Light return springs reset the latch and the pawls of a circuit breaker, and three of their hooks need a post to hang on. The posts go into reamed holes of 8: one in a lever 8 thick, with the hook 6.5 from its face, and two in plates 4 thick, with the hooks 6.5 and 9 from the face. Moving parts allow a post to reach 5 past the hook, and behind the plates 3 is free. The wire is 0.9 thick and pulls square to the post with at most 9 N (0.26 N/mm stretched by 34); one design should serve all three places, 1,800 a year.

With only 9 N to hold, strength decides nothing, and the post follows from its holes and the three hook distances. It is turned from free-cutting steel bar and zinc-plated.

The length of 17 comes from the deepest place: 4 in the plate, 9 to the hook and 4 beyond it. In the other plate the same post stands out 2.5 at the back, and in the lever it is seated 6.5 deep, so one part does for all.

Its diameter of 8.03 is a press fit in the reamed 8, and needs no thread or clip. A groove 3 wide, centred 4 from the tip, takes the hook. Its root of 6 leaves shoulders 1 high, more than the 0.9 wire, so the hook can't walk off. The tip stays 1 clear of the nearest moving part.

CAD program (build123d, mm):

```python
"""Trip spring post."""

from build123d import *

TIGHT = 0.03
POST_D = 8
POST_ROOT, POST_TIP, TRIP_POST = 6, 4, 17  # a hook lies in the groove of a post, so far from its tip


def outline(*corners):
    """A polygon; a third number rounds that corner."""
    points = [c[:2] for c in corners]
    area = sum(a[0] * b[1] - a[1] * b[0] for a, b in zip(points, points[1:] + points[:1]))
    with BuildSketch() as sketch:
        Polygon(*(points if area > 0 else points[::-1]), align=None)
        for x, y, *radius in corners:
            if radius and radius[0]:
                fillet(sketch.vertices().sort_by_distance((x, y, 0))[0], radius[0])
    return sketch.sketch


def turned(*corners, mode=Mode.ADD):
    """Revolves a profile of (radius, height) about z."""
    revolve(Plane.XZ * outline(*corners), Axis.Z, mode=mode)


def shaft(d, start, end, lead=0.5):
    turned((0, start), (d / 2 - lead, start), (d / 2, start + lead), (d / 2, end - lead), (d / 2 - lead, end), (0, end))


def groove(d, root, start, end):
    turned((root / 2, start), (d, start), (d, end), (root / 2, end), mode=Mode.SUBTRACT)


long = TRIP_POST

with BuildPart() as p:
    shaft(POST_D + TIGHT, 0, long)
    groove(POST_D, POST_ROOT, long - POST_TIP - 1.5, long - POST_TIP + 1.5)

result = p.part
```
